- Closes a three-gear drive case and carries the front bearing of its output shaft.
- Datum: output shaft axis on the case's joint face; y left, z up, mm.
- Bearing: 685 (5 x 11 x 5), at (0, 0). Peak gear force on the shaft 200 N, shared with a bearing in the case.
- Two 4 mm dowels stand 5 proud of the case, at (10.5, 18.2) and (-19, 9). The first is also the idler gear's axle.
- M3 threads in the case at (-19, -12), (19, -12), (28.5, 24), (28.5, 48).
- Gear rooms to cover: 28 across at (0, 0), 23 at (10.5, 18.2), 27 at (10.5, 36.2).
- A universal joint's yoke, 10 across, turns 6.1 in front of the joint face.
- A steering ram sweeps the corner right of y -7.6 and above z 22.5.
- A side plate stands at y 33.
- Grease inside, dust outside; 5 a year.

Shaft and idler must stay parallel, so bearing seat and dowel holes have to agree with the case. I mill the cover from aluminium plate and cut all three in one set-up, then anodise it with these bores plugged: a film of 0.01 mm would narrow them by about as much, and a 4 mm dowel can measure 4.012 mm.

The cover is 5.8 mm thick, which leaves the turning yoke 0.3 mm. A cover of 6 mm would leave it only 0.1 mm; a milling tolerance of 0.1 mm uses that up, and the yoke rubs. The bearing seat takes 5 mm, leaving a lip of 0.8 mm round a 9.5 mm hole to hold the outer ring. The dowel holes are 4.02 mm, so the cover slides on and still supports the free end of the idler's axle. Small chamfers lead bearing and dowels in.

The outline is an L. It overlaps the gear rooms by at least 3 mm to keep the grease in, but its upper part stops at y -6, which leaves the steering ram 1.6 mm. Four 3.4 mm holes take the screws.

The model, in FreeCAD:

```python
"""Transfer cover. The brief's datum lies at x -28, y 0, z 55; x runs forward, out of the case."""

import FreeCAD as App
import Part
from FreeCAD import Vector
from math import cos, radians, sin

AXLE_Z = 55
MODULE = 1
SMALL_TEETH = 18
OUTPUT_TEETH = 24
IDLER_ANGLE = 60
TRANSFER_FACE = -28
COVER_FACE = -22.2  # leaves the turning yoke 0.3
IDLER_OFFSET = MODULE * (SMALL_TEETH + OUTPUT_TEETH) / 2
OUTPUT_AT = (0, AXLE_Z)
IDLER_AT = (IDLER_OFFSET * cos(radians(IDLER_ANGLE)), AXLE_Z + IDLER_OFFSET * sin(radians(IDLER_ANGLE)))
COVER_SCREWS = [(-19, 43), (19, 43), (28.5, 79), (28.5, 103)]
COVER_DOWEL = (-19, 64)
FRAME_HALF = 33
TRUNNION_BOTTOM = 38
TIGHT = 0.02
LEAD_IN = 0.4
SEAT_685 = 11 - TIGHT / 2
FORE = Vector(1, 0, 0)


def at_face(y, z):
    """A point on the transfer face."""
    return Vector(TRANSFER_FACE, y, z)


def bore(centre, d, depth=COVER_FACE - TRANSFER_FACE):
    return Part.makeCylinder(d / 2, depth, at_face(*centre), FORE)


def lead_in(centre, d):
    """Chamfers the mouth of a bore."""
    return Part.makeCone(d / 2 + LEAD_IN, d / 2, LEAD_IN, at_face(*centre), FORE)


def rounded(start, centre, radius, angle, end):
    """An arc from start to end, with its middle at the angle about the centre."""
    y, z = centre
    middle = at_face(y + radius * cos(radians(angle)), z + radius * sin(radians(angle)))
    return Part.Arc(at_face(*start), middle, at_face(*end)).toShape()


def transfer_outline(right, left):
    lower = Part.makePolygon([at_face(*p) for p in [
        (-10, 71), (right, 71), (right, TRUNNION_BOTTOM), (left, TRUNNION_BOTTOM), (left, 108), (0, 108)]])
    edges = lower.Edges + [
        rounded((0, 108), (0, 102), 6, 135, (-6, 102)),
        Part.LineSegment(at_face(-6, 102), at_face(-6, 75)).toShape(),
        rounded((-6, 75), (-10, 75), 4, -45, (-10, 71)),
    ]
    return Part.Face(Part.Wire(edges))


part = transfer_outline(-25, FRAME_HALF - 0.5).extrude(FORE * (COVER_FACE - TRANSFER_FACE))
part = part.cut(bore(OUTPUT_AT, SEAT_685, 5))

holes = [bore(OUTPUT_AT, 9.5)]
holes += [bore(p, 4.02) for p in (IDLER_AT, COVER_DOWEL)]
holes += [bore(p, 3.4) for p in COVER_SCREWS]
for hole in holes:
    part = part.cut(hole)

part = part.cut(lead_in(OUTPUT_AT, SEAT_685))
for p in (IDLER_AT, COVER_DOWEL):
    part = part.cut(lead_in(p, 4.02))

result = part.removeSplitter()
Part.show(result)
```
